Design the rear post of a welded frame that carries an overhanging vacuum chamber; 12 are needed a year. From the centre of its foot, x points to the chamber, y to the rear and z up, and a cap seats at z = 1,945 mm. Two 100 mm wide rails are welded to its −y side, centred at x = −35, at z = 30 to 230 and 1,755 to 1,935, and to its +y side a beam at z = 30 to 230, with a gusset above it up to z = 745. The +x side takes the 31.6 mm spigot of a hoist boss at z = 1,805, with a pull of up to 10.8 kN. M8 screws hold a cabinet to the −x side at y = 25, z = 410 and 1,610. The upper rail pulls toward +x with 0.82 kN at z = 1,845, where the post may move 0.5 mm.

Stiffness decides this post, so I put the deep side of the section along x. A 200 × 100 × 8 hollow section in S235 has a second moment of about 22e6 mm⁴. Treated as fixed at the foot, it moves 820 × 1,845³ / (3 × 210,000 × 22e6) = 0.37 mm. A 100 mm square section with the same wall would move about 2 mm.

The post is sawn to 1,945 mm and drilled, and it welds directly to the rails. Its 8 mm wall gives the two M8 cabinet screws a thread as long as their diameter, so they need no inserts. A 32 mm hole in the +x wall locates the hoist boss, whose weld then carries the pull. Everything else on the post is welded on, which leaves only three drilled holes.

CAD program (CadQuery, mm):

```python
"""Rear post."""

import cadquery as cq

TOP = 2040
POST_W = 200
POST_D = 100
POST_WALL = 8
SOLE_Z, SOLE_THICK, CAP_THICK = 70, 20, 5
POST_Z = SOLE_Z + SOLE_THICK
HOIST_Z = 1895
HOIST_BOSS = 32
RACK_TUBE = 50
RACK_BOLT_Z = (500, 1700)


def section_radius(wall):
    """The outer corner of a hollow section: cold-formed to EN 10219, or from a wall of 6 hot-finished to EN 10210."""
    return (2 if wall < 6 else 1.5) * wall


def box_section(w, h, wall, length):
    radius = section_radius(wall)
    outer = cq.Workplane("XY").rect(w, h).extrude(length).edges("|Z").fillet(radius)
    inner = (
        cq.Workplane("XY")
        .rect(w - 2 * wall, h - 2 * wall)
        .extrude(length)
        .edges("|Z")
        .fillet(radius - wall)
    )
    return outer.cut(inner)


def main_post():
    """The post's hollow section, cut to length, with the seat of the hoist boss."""
    seat = (
        cq.Workplane("YZ", origin=(POST_W / 2 - POST_WALL, 0, 0))
        .center(0, HOIST_Z - POST_Z)
        .circle(HOIST_BOSS / 2)
        .extrude(POST_WALL)
    )
    return box_section(POST_W, POST_D, POST_WALL, TOP - CAP_THICK - POST_Z).cut(seat)


rack_holes = (
    cq.Workplane("YZ", origin=(-POST_W / 2, 0, 0))
    .pushPoints([((POST_D - RACK_TUBE) / 2, z - POST_Z) for z in RACK_BOLT_Z])
    .circle(8 / 2)
    .extrude(POST_WALL)
)

result = main_post().cut(rack_holes)
```
